A fitter presses this part with a 3.5 x 0.5 mm screwdriver, at up to 50 N, to open a live wire clamp; it must insulate, to V-0, and never fall out. Datum is the blade's axis at the housing's top, with x toward the wire. The shaft is 3.7 mm wide and runs from x = -1.85 to 1.45 mm, but a round wall of 3.15 mm radius about x = 4 bulges into it. At 4.8 mm depth it steps down to a neck 2.9 mm wide, from x = -1.55 to 0, which opens into a chamber at 6 mm. There a spring pushes up with a hollow of 1.2 mm radius, centred at x = -0.3 and 9.15 mm deep. It must be driven down 2.7 mm and no further, partly into a 3.1 mm wide metal window 11.7 mm down. Each year takes 10 million, fitted from above.

The cap fills the shaft with 0.1 mm of play, so neither blade nor finger gets past, and a 3.2 mm scallop lets it pass the round wall. A slot 0.5 mm deep, with a dimple, holds the screwdriver.

The shoulder under the cap ends 2.1 mm down. It meets the step at 4.8 mm after exactly 2.7 mm and puts the 50 N into the housing at about 28 MPa, not into the spring.

The stem, 1.35 x 2.7 mm, passes the neck and ends 9.85 mm down in a 0.4 mm nose that sits in the spring's hollow. It is split into a fork by a gap that widens from 1.1 to 1.4 mm. Below 6 mm its two arms widen to 3.3 mm, so a barb catches 0.2 mm under each side of the neck. The ends taper to 2.3 mm, which leads them through the neck and later into the metal window.

The barbs are no wider because the arms must snap in without cracking. Each is 0.8 mm thick and 4.15 mm long down to its barb, and must bend 0.2 mm: 1.5 x 0.8 x 0.2 / 4.15² = 1.4% strain at the root, where PBT-GF30 allows about 1.5% for a single snap. Barbs as wide as the cap, 3.5 mm, would bend the arms 0.3 mm, at 2.1%.

I mould it in PBT-GF30 V0: stiff, insulating and steady in damp air, so it doesn't swell and stick.

CAD program (OpenSCAD, mm):

```openscad
// Button.

$fn = 96;
eps = 0.01;

CORNER = 0.15;
FUNNEL_X = 18.65;  // axis of the wire's funnel, whose round wall bulges into the shaft; from the housing's middle, like BUTTON_X
FUNNEL_R = 2.5;
BUTTON_X = 14.65;
BUTTON_W = 3.5;
BUTTON_L = 9.85;
HEAD_IN = -1.75;
HEAD_OUT = 1.35;
SCALLOP_X = FUNNEL_X - BUTTON_X;
SCALLOP_R = FUNNEL_R + 0.7;  // deep enough to clear the upright funnel
// for a 3.5 x 0.5 screwdriver
SEAT_W = 0.6;
SEAT_D = 1.6;
SEAT_DEPTH = 0.5;
STEM_IN = -1.45;
STEM_OUT = -0.1;
NOSE_R = 0.4;
NOSE_W = 2.3;
BARB_Z = -6;
BARB_RAMP = -8.55;
BARB_W = 3.3;  // narrower than the cap, so that the arms don't crack as they snap in
// the stem is a fork, whose two barbs snap through the neck
STEM_W = 2.7;
FORK_W = 1.1;
FORK_MOUTH = 1.4;
PLAY = 0.1;
CAP_H = 1.2;
HEAD_H = 2.1;

function xy(p) = [p[0], p[1]];
function unit(v) = v / norm(v);

// The arc that rounds the square corner p between its neighbours a and b.
function corner(a, p, b, r) =
    let (u = unit(xy(a) - xy(p)), v = unit(xy(b) - xy(p)), c = xy(p) + r * (u + v), n = $fn / 4)
    [for (i = [0:n]) c - r * (v * cos(90 * i / n) + u * sin(90 * i / n))];

// A polygon with square corners, each rounded by its third number or else by CORNER.
module outline(points) {
    n = len(points);
    polygon([
        for (i = [0:n - 1])
            let (p = points[i])
            each corner(points[(i + n - 1) % n], p, points[(i + 1) % n], len(p) > 2 ? p[2] : CORNER)
    ]);
}

// The slot and dimple for the screwdriver, and the scallop beside the funnel.
module tool_seat() {
    translate([0, 0, -SEAT_DEPTH]) {
        rotate([90, 0, 0])
            linear_extrude(BUTTON_W + 2 * eps, center = true)
                polygon([[-SEAT_W / 2, 0], [SEAT_W / 2, 0], [SEAT_W, 1], [-SEAT_W, 1]]);
        cylinder(h = 2 * SEAT_DEPTH, r1 = SEAT_D / 4, r2 = SEAT_D * 3 / 4);
    }
    translate([SCALLOP_X, 0, 0])
        cylinder(h = 3 * HEAD_H, r = SCALLOP_R, center = true);
}

side = [
    [HEAD_IN, 0], [HEAD_IN, -HEAD_H, 0.05], [STEM_IN, -HEAD_H, 0.05], [STEM_IN, -BUTTON_L, NOSE_R],
    [STEM_OUT, -BUTTON_L], [STEM_OUT, -HEAD_H, 0.05], [HEAD_OUT, -HEAD_H], [HEAD_OUT, 0]
];
edge = BUTTON_W / 2;
stem = STEM_W / 2;
barb = BARB_W / 2;
crotch = -CAP_H - FORK_W / 2 - PLAY;

// What is cut away beside the stem, its barbs and its nose, and inside the fork.
module fork_cut() {
    for (m = [0, 1])
        mirror([m, 0]) {
            polygon([
                [edge + eps, -CAP_H], [stem, -CAP_H], [stem, BARB_Z], [barb, BARB_Z], [barb, BARB_RAMP],
                [NOSE_W / 2, -BUTTON_L], [NOSE_W / 2, -BUTTON_L - eps], [edge + eps, -BUTTON_L - eps]
            ]);
        }
    polygon([
        [-FORK_W / 2, crotch], [-FORK_MOUTH / 2, -BUTTON_L], [-FORK_MOUTH / 2, -BUTTON_L - eps],
        [FORK_MOUTH / 2, -BUTTON_L - eps], [FORK_MOUTH / 2, -BUTTON_L], [FORK_W / 2, crotch]
    ]);
    translate([0, crotch])
        circle(FORK_W / 2);
}

module button() {
    difference() {
        rotate([90, 0, 0])
            linear_extrude(2 * edge, center = true)
                outline(side);
        rotate([90, 0, 90])
            linear_extrude(2 * BUTTON_W, center = true)
                fork_cut();
        tool_seat();
    }
}

button();
```
